The head of a handheld conduit shear carries a rocking blade and its drive; x runs back from its rear face and z up from the motor's axis. Behind, it takes a 26 mm bearing sleeve, 10 mm deep at z 8, locked by an M3 screw at x −3, a 19 mm roller orbiting by 1 mm on a pin that ends at x −23.5, and M4 screws at (y, z) = (0, 27.3) and (±13.5, −7). The blade, 5 mm thick with a 10 mm hub stack of radius 8, pivots on a 6 mm pin at (−42, −18.3) in two 10 mm bushes, 9 mm long; a 13 mm spring stands under its tail at x −16, and a 10 mm tappet on top of the tail reaches up to the roller. The sole falls back at 15° from (−80, −20). Along it, jaws need M4 at 10 and 18.5 (y ±8.8) and 3 mm dowels at 4 and 24 (y ±6.2); a cover needs M3 at 47 (y ±9.5). A plate at z −33.5 needs M3 at x −25 and −11 (y ±9.5). A 6 mm chip guide, 13.8 mm wide above z −3, hangs on an M4 screw at (−74.5, −13.6). The cut is 1,400 N, the pivot load 3,000 N; 2,000 a year.

The cut pushes the jaws up and the pivot down, so both belong in one solid piece. I mill it from 7075-T6 plate: it is light in the hand, and its threads are undone at every blade change. It is anodised with the fits masked.

Two cheeks, 28 mm over all, stand either side of a 6 mm slot for the blade. A web joins them behind x −40. The slot is open above and below in front of that, so a saw can reach it, and the nose screw ties the cheeks together through the chip guide.

Round the hub the slot widens to 10 mm, which leaves 9 mm of cheek for each bush. At 3,000 N a bush carries 1,500/(6 × 9) = 28 MPa.

Only the upper rear grows to 37 mm wide, to keep 5.5 mm of wall beside the sleeve. A 14 mm wide window lets the strip out at the top. Its corners have a 2.5 mm radius for the cutter.

The part in FreeCAD (millimetres):

```python
"""Head."""

from math import cos, radians, sin, tan

import FreeCAD as App
import Part
from FreeCAD import Vector

TILT = 15  # of the motor's axis to the jaws
PITCH = {3: 0.5, 4: 0.7, 5: 0.8, 6: 1}
CLEAR = {3: 3.4, 4: 4.5, 5: 5.5}
ARMATURE_PINION, FIRST_GEAR = (0.9, 5, 0.6, 25, -25), (0.9, 24, -0.6, 25, 25)
PINION, OUTPUT_GEAR = (0.8, 20, 0, 20, 0), (0.8, 36, 0, 20, 0)
LAY_Z = -FIRST_GEAR[0] * (ARMATURE_PINION[1] + FIRST_GEAR[1]) / 2 / cos(radians(FIRST_GEAR[4]))
ECC_Z = LAY_Z + PINION[0] * (PINION[1] + OUTPUT_GEAR[1]) / 2
PRESS = 0.02
CRANK_PIN = (-23.5, -11)
MAIN_BEARING = (8, 16)
CAM_L = 9.8
CRANK_CLIP = CRANK_PIN[1] - CAM_L - 0.2
SLEEVE = (-10, MAIN_BEARING[0])
SLEEVE_D = 26
NOSE, NOSE_TOP, RIDGE_X, HEAD_TOP, HEAD_BOTTOM = (-80, -20), -7.5, -30, 31.5, -33.5
CHEEK, BOSS, BOSS_FRONT, BOSS_Z, BOSS_R, BLEND = 14, 18.5, -29, (-12.5, 20), 3, 4
SLOT = 6
WEB = [(0, -10), (-40, -3), (-40, 15), (-17, HEAD_TOP)]  # joins the cheeks
WINDOW, WINDOW_W, WINDOW_FLOOR = (-69, -48.5), 14, -3
WINDOW_R = 2.5  # round corners
HUB_ROOM, HUB_ROOM_W, HUB_ROOM_R, HUB_ROOM_TOP = (-53.5, -6), 10, 4.5, -7
CHAMBER_D, CHAMBER_END = 22, CRANK_PIN[0] - 1  # for the cam roller
TAPPET_X, TAPPET_ROOM_D, SPRING_ROOM_D = (CRANK_CLIP + CRANK_PIN[1]) / 2, 13, 14
TAPPET_ROOM_TOP = ECC_Z - 4
PIVOT = (-42, -18.3)
BUSH_D = 10
NOSE_SCREW, NOSE_SINK, SET_SCREW_X = (-74.5, -13.6), (7.5, 4.5), -3
HEAD_SCREWS, HEAD_THREAD = [(0, 27.3), (-13.5, -7), (13.5, -7)], 10
SOLE_THREAD, DOWEL_D, DOWEL_DEPTH, REAM_LEAD = 8, 3, 3.2, 0.5  # the front dowels stand under the nose screw
JAW_SCREWS = [(10, 8.8), (18.5, 8.8)]
JAW_DOWELS = [(4, 6.2), (24, 6.2)]
GUIDE_U = 47
SCREW_Y = 9.5
PLATE_SCREWS = (-25, -11)
SOLE_ALONG = Vector(cos(radians(TILT)), 0, -sin(radians(TILT)))
SOLE_INTO = Vector(sin(radians(TILT)), 0, cos(radians(TILT)))
HEEL = (NOSE[0] + (NOSE[1] - HEAD_BOTTOM) / tan(radians(TILT)), HEAD_BOTTOM)
HEAD_OUTLINE = [(0, HEAD_BOTTOM), (0, HEAD_TOP), (RIDGE_X, HEAD_TOP), (NOSE[0], NOSE_TOP), NOSE, HEEL]


def span(pair):
    return pair[1] - pair[0]


def both_sides(points):
    return [(x, side * y) for x, y in points for side in (-1, 1)]


def on_sole(points):
    """Points on the tilted sole, measured from the nose."""
    return [Vector(NOSE[0], y, NOSE[1]) + SOLE_ALONG * u for u, y in points]


def side_prism(points, y, width):
    """Prism with an outline in x and z, from y towards +y."""
    outline = Part.makePolygon([Vector(x, y, z) for x, z in points + points[:1]])
    return Part.Face(outline).extrude(Vector(0, width, 0))


def rounded_box(x_range, width, z, height, r):
    """Box along the x axis with round upright edges."""
    box = Part.makeBox(span(x_range), width, height, Vector(x_range[0], -width / 2, z))
    upright = [e for e in box.Edges if abs(e.Vertexes[0].Z - e.Vertexes[1].Z) > height / 2]
    return box.makeFillet(r, upright)


def drilled(body, places, into, d, depth):
    for place in places:
        body = body.cut(Part.makeCylinder(d / 2, depth, place, into))
    return body


def tapped(body, places, into, size, depth):
    """Blind thread at the places, drilled three pitches deeper."""
    body = drilled(body, places, into, size, depth)
    return drilled(body, places, into, size - PITCH[size], depth + 3 * PITCH[size])


def reamed(body, places, into, d, depth):
    """Blind dowel hole at the places, with a flat floor under the reamer's lead."""
    body = drilled(body, places, into, d, depth)
    return drilled(body, places, into, d - 0.2, depth + REAM_LEAD)


def head_section():
    """The head seen from behind."""
    sides = Part.makePolygon([
        Vector(0, -BOSS, BOSS_Z[1]),
        Vector(0, -BOSS, HEAD_BOTTOM),
        Vector(0, BOSS, HEAD_BOTTOM),
        Vector(0, BOSS, BOSS_Z[1]),
    ])
    top = Part.Arc(
        Vector(0, BOSS, BOSS_Z[1]), Vector(0, 0, HEAD_TOP), Vector(0, -BOSS, BOSS_Z[1])
    ).toShape()
    return Part.Face(Part.Wire(sides.Edges + [top]))


relief = side_prism(
    [
        (-100, -50), (100, -50), (100, BOSS_Z[0]),
        (BOSS_FRONT, BOSS_Z[0]), (BOSS_FRONT, 50), (-100, 50),
    ],
    -CHEEK - 10,
    10,
)
corner = Vector(BOSS_FRONT, -CHEEK - 5, BOSS_Z[0])
corner_edge = min(relief.Edges, key=lambda e: e.CenterOfMass.distanceToPoint(corner))
relief = relief.makeFillet(BOSS_R, [corner_edge])
cheek_face = max(relief.Faces, key=lambda f: f.CenterOfMass.y)
relief = relief.makeFillet(BLEND, cheek_face.Edges)

slot = side_prism(WEB + [(WEB[-1][0], 40), (-90, 40), (-90, -40), (0, -40)], -SLOT / 2, SLOT)
window = rounded_box(WINDOW, WINDOW_W, WINDOW_FLOOR, HEAD_TOP, WINDOW_R)
hub_room = rounded_box(HUB_ROOM, HUB_ROOM_W, HUB_ROOM_TOP + HEAD_BOTTOM, -HEAD_BOTTOM, HUB_ROOM_R)
spring_room = Part.makeCylinder(
    SPRING_ROOM_D / 2, -HEAD_BOTTOM, Vector(TAPPET_X, 0, HUB_ROOM_TOP + HEAD_BOTTOM)
)
tappet_room = Part.makeCylinder(
    TAPPET_ROOM_D / 2, TAPPET_ROOM_TOP - HEAD_BOTTOM, Vector(TAPPET_X, 0, HEAD_BOTTOM)
)

head = side_prism(HEAD_OUTLINE, -BOSS, 2 * BOSS)
head = head.common(head_section().extrude(Vector(NOSE[0], 0, 0)))
for room in (
    relief,
    relief.mirror(Vector(0, 0, 0), Vector(0, 1, 0)),
    slot,
    window,
    hub_room,
    spring_room,
    tappet_room,
):
    head = head.cut(room)

forward = Vector(-1, 0, 0)
crank_axis = [Vector(0, 0, ECC_Z)]
head = drilled(head, crank_axis, forward, SLEEVE_D, -SLEEVE[0])
head = drilled(head, crank_axis, forward, CHAMBER_D, -CHAMBER_END)
head = tapped(head, [Vector(0, y, z) for y, z in HEAD_SCREWS], forward, 4, HEAD_THREAD)

across = Vector(0, 1, 0)
nose_screw = [Vector(NOSE_SCREW[0], -CHEEK, NOSE_SCREW[1])]
head = drilled(head, [Vector(PIVOT[0], -CHEEK, PIVOT[1])], across, BUSH_D, 2 * BOSS)
head = drilled(head, nose_screw, across, NOSE_SINK[0], NOSE_SINK[1])
head = drilled(head, nose_screw, across, CLEAR[4], CHEEK)
head = drilled(head, nose_screw, across, 4, 2 * BOSS)
head = drilled(head, [Vector(SET_SCREW_X, -BOSS, ECC_Z)], across, 3, 10)

plate_screws = both_sides((x, SCREW_Y) for x in PLATE_SCREWS)
head = tapped(
    head, [Vector(x, y, HEAD_BOTTOM) for x, y in plate_screws], Vector(0, 0, 1), 3, SOLE_THREAD
)

head = tapped(head, on_sole(both_sides(JAW_SCREWS)), SOLE_INTO, 4, SOLE_THREAD)
head = tapped(head, on_sole(both_sides([(GUIDE_U, SCREW_Y)])), SOLE_INTO, 3, SOLE_THREAD)
head = reamed(head, on_sole(both_sides(JAW_DOWELS)), SOLE_INTO, DOWEL_D - PRESS, DOWEL_DEPTH)

result = head.removeSplitter()
Part.show(result)
```
